- Holds a round circuit board above the motor in a camera joint, so that its sensor reads a magnet on the turning hub.
- Datum: the flat rim of the motor's stator, 85 mm across, in a housing bored 85.05 mm.
- Inside that rim the winding is 80.6 mm across and rises 5.5 mm.
- The board is 82 mm across, and its underside must lie 15 mm above the rim. It has three holes for 2.9 mm tapping screws, 9.5 mm long, on a 72 mm circle at 60°, 180° and 300°.
- The magnet, 44 mm across, turns up to 13 mm above the rim.
- Motor wires rise at 90°, 35 mm from the axis.
- The board's own weight, with vibration, and the push and pull of its three plugs; in one joint of three also the slight drag of a slip ring, which the board turns. 120 a year.

Between the winding and the housing there are only about 2 mm, so the carrier has to be a thin ring that grows inwards once it is past the winding. Printing in PA12 powder makes that overhang without supports or a tool, and the plastic insulates beside the copper.

The ring is bonded into the housing. It is 84.8 mm outside and 82 mm inside at its foot, a 1.4 mm wall that clears the winding by 0.7 mm. From 7 mm up it slopes in to 78 mm.

Three 9 mm bosses grow from this thicker part. They start 6.5 mm up, 1 mm above the winding, and end at 15 mm. The ring stops 0.5 mm lower, so the bosses alone set the sensor's height. Their 2.3 mm holes run right through, for the tapping screws. A plug pushed on with 50 N, all on one boss and 3 mm from the ring, bends a root 7 mm wide and 5.5 mm high with about 4 MPa, a tenth of what PA12 bears. Between the bosses the middle is open for magnet and wires.

The model, in CadQuery:

```python
"""Board carrier. Stands on the stator's rim and carries the axis board on three bosses.
Drawn along the joint's axis from the joint's front face, so the rim lies at z = 58 and the board's underside at z = 73."""

import cadquery as cq

STATOR_Z = 35
AXIS_BOARD_Z = 73
AXIS_BOARD_PCD = 72

low = STATOR_Z + 23
ring = (
    cq.Workplane("XZ")
    .polyline([
        (82 / 2, low),
        (84.8 / 2, low),
        (84.8 / 2, AXIS_BOARD_Z - 0.5),
        (78 / 2, AXIS_BOARD_Z - 0.5),
        (78 / 2, low + 9),
        (82 / 2, low + 7),
    ])
    .close()
    .revolve(360, (0, 0, 0), (0, 1, 0))
)
bosses = (
    cq.Workplane("XY", origin=(0, 0, AXIS_BOARD_Z))
    .polarArray(AXIS_BOARD_PCD / 2, 60, 360, 3)
    .circle(9 / 2)
    .circle(2.3 / 2)
    .extrude(-8.5)
)
carrier = ring.union(bosses)

result = carrier
```
